In a small camera head, a horizontal head plate hangs from the pan shaft. Your part hangs from its edge and carries the tilt gear unit. Datum: the tilt axis, y across, z up.

- Head plate edge: z 70 to 78, M4 threads at y ±24 and ±42, z 74. A 38 mm shaft flange lies on the plate and overhangs your side by 1 mm, within y ±7.
- Gear unit, flat against one face: M4 threads at (-23, ±23) and (44.5, ±12). Through your part stick its 31 mm encoder ring, on the axis, and a reading head, 20 high, from y -27 to -16.
- On the same face, which also meets the head plate's edge: a network switch, 28 x 50, centred at (-47, 32), M3 screws 21 above and below.
- Across the other face, 0.5 mm off it, runs a 6 mm tie rod at z -23.
- Leads must pass through above the gear unit, beside its motor, which stands 0.4 mm off your face from y 13 to 49, z 32 to 66.

Room: y ±67, z -29 to 82. Load: 50 N at the tilt axis, square to the face. 120 a year.

Everything bolts to one flat face, so a flat plate does it: 6 mm 6061-T6, laser-cut, then drilled, countersunk and tapped in a jig.

The outline is 110 wide and runs from z = -28 to 79.5. Between y = ±18 its top edge drops to 77.5, below the shaft flange. Four clearance holes at z = 74 meet the head plate's edge. The gear unit's four holes are countersunk from the other face: at (-23, -23) the tie rod leaves no room for a head, and one kind of screw then does for all four.

A 34 mm hole clears the encoder ring by 1.5 all round, and a window of 24 beside it clears the reading head. The leads get an opening of 68 x 26 above the gear unit, of which the motor leaves 41 x 26 free.

That opening is the weak place. It leaves two strips, 30 and 12 wide. With 50 N at the axis the moment at its upper edge is 50 x 62 = 3,100 N mm, on 42 x 6²/6 = 252 mm³, or 12 MPa. The 6 mm is also what gives the switch's M3 screws a full thread.

The part in FreeCAD (millimetres):

```python
"""Head cheek, drawn flat about the tilt axis: x here is the brief's y, and y its z.

The head plate, gear unit and switch meet the face at z = 6. TILT_Z and HEAD_PLATE_Z are heights from the robot's rail.
"""

import math
import FreeCAD as App
import Part
from FreeCAD import Vector

UNIT_HALF = 28
UNIT_SCREWS = [(-23, -23), (23, -23), (-12, 44.5), (12, 44.5)]
TILT_Z = -555
HEAD_PLATE_Z = -485
HEAD_PLATE_T = 8
HEAD_CHEEK_T = 6
HEAD_CHEEK_SCREWS = (-42, -24, 24, 42)
SWITCH_AT = (-47, 32)
SWITCH_SCREW = 21
CLEARANCE = {3: 3.4, 4: 4.5, 5: 5.5, 6: 6.6, 8: 9}


def outline(points):
    """A face through corners (u, v) or (u, v, radius)."""
    corners = [Vector(p[0], p[1], 0) for p in points]
    pieces = []  # the points of each corner: one if sharp, three on the arc if rounded
    for i, p in enumerate(points):
        corner = corners[i]
        if len(p) < 3:
            pieces.append([corner])
            continue
        radius = p[2]
        back = (corners[i - 1] - corner).normalize()
        ahead = (corners[(i + 1) % len(corners)] - corner).normalize()
        half = back.getAngle(ahead) / 2
        trim = radius / math.tan(half)
        middle = (back + ahead).normalize() * (radius / math.sin(half) - radius)
        pieces.append([corner + back * trim, corner + middle, corner + ahead * trim])
    edges = []
    for i, piece in enumerate(pieces):
        edges.append(Part.LineSegment(pieces[i - 1][-1], piece[0]).toShape())
        if len(piece) == 3:
            edges.append(Part.Arc(*piece).toShape())
    return Part.Face(Part.Wire(edges))


def box_corners(u, v, radius):
    return [(u[0], v[0], radius), (u[1], v[0], radius), (u[1], v[1], radius), (u[0], v[1], radius)]


def prism(points, start, end):
    face = outline(points)
    face.translate(Vector(0, 0, start))
    return face.extrude(Vector(0, 0, end - start))


def plain(d, points):
    return [Part.makeCylinder(d / 2, HEAD_CHEEK_T + 2, Vector(x, y, -1)) for x, y in points]


def clear(m, points, sunk=False):
    """Clearance holes for screws of size m; the countersink takes an ISO 10642 head."""
    cutters = plain(CLEARANCE[m], points)
    if sunk:
        wide, sink = CLEARANCE[m] / 2, 2.24 * m / 2
        cutters += [Part.makeCone(sink + 0.3, wide, sink + 0.3 - wide, Vector(x, y, -0.3)) for x, y in points]
    return cutters


ENCODER_WINDOW = [(-12, -28, 2), (12, -28, 2), (12, 0), (-12, 0)]
ENCODER_ROOM = 34
HEAD_PLATE_MID = HEAD_PLATE_Z + HEAD_PLATE_T / 2
HEAD_CHEEK_TOP_HOLES = clear(4, [(y, HEAD_PLATE_MID - TILT_Z) for y in HEAD_CHEEK_SCREWS])
HEAD_CHEEK_UNIT_HOLES = clear(4, [(y, x) for x, y in UNIT_SCREWS], True)
SWITCH_SPOTS = [(SWITCH_AT[0], SWITCH_AT[1] + v) for v in (-SWITCH_SCREW, SWITCH_SCREW)]
HEAD_CHEEK_HOLES = HEAD_CHEEK_TOP_HOLES + HEAD_CHEEK_UNIT_HOLES + plain(3, SWITCH_SPOTS)  # the switch's are tapped M3

top = HEAD_PLATE_Z + HEAD_PLATE_T - TILT_Z + 1.5
cheek = prism([(-36, -UNIT_HALF, 4), (52, -UNIT_HALF, 10), (52, top, 3), (20, top), (18, top - 2), (-18, top - 2), (-20, top), (-58, top, 3), (-58, 4, 10)], 0,
              HEAD_CHEEK_T)
cheek = cheek.cut(Part.makeCylinder(ENCODER_ROOM / 2, HEAD_CHEEK_T + 2, Vector(0, 0, -1)))
cheek = cheek.cut(prism([(v, u, *r) for u, v, *r in ENCODER_WINDOW], -1, HEAD_CHEEK_T + 1))
cheek = cheek.cut(prism(box_corners((-28, 40), (36, 62), 6), -1, HEAD_CHEEK_T + 1))
for hole in HEAD_CHEEK_HOLES:
    cheek = cheek.cut(hole)

result = cheek.removeSplitter()
Part.show(result)
```
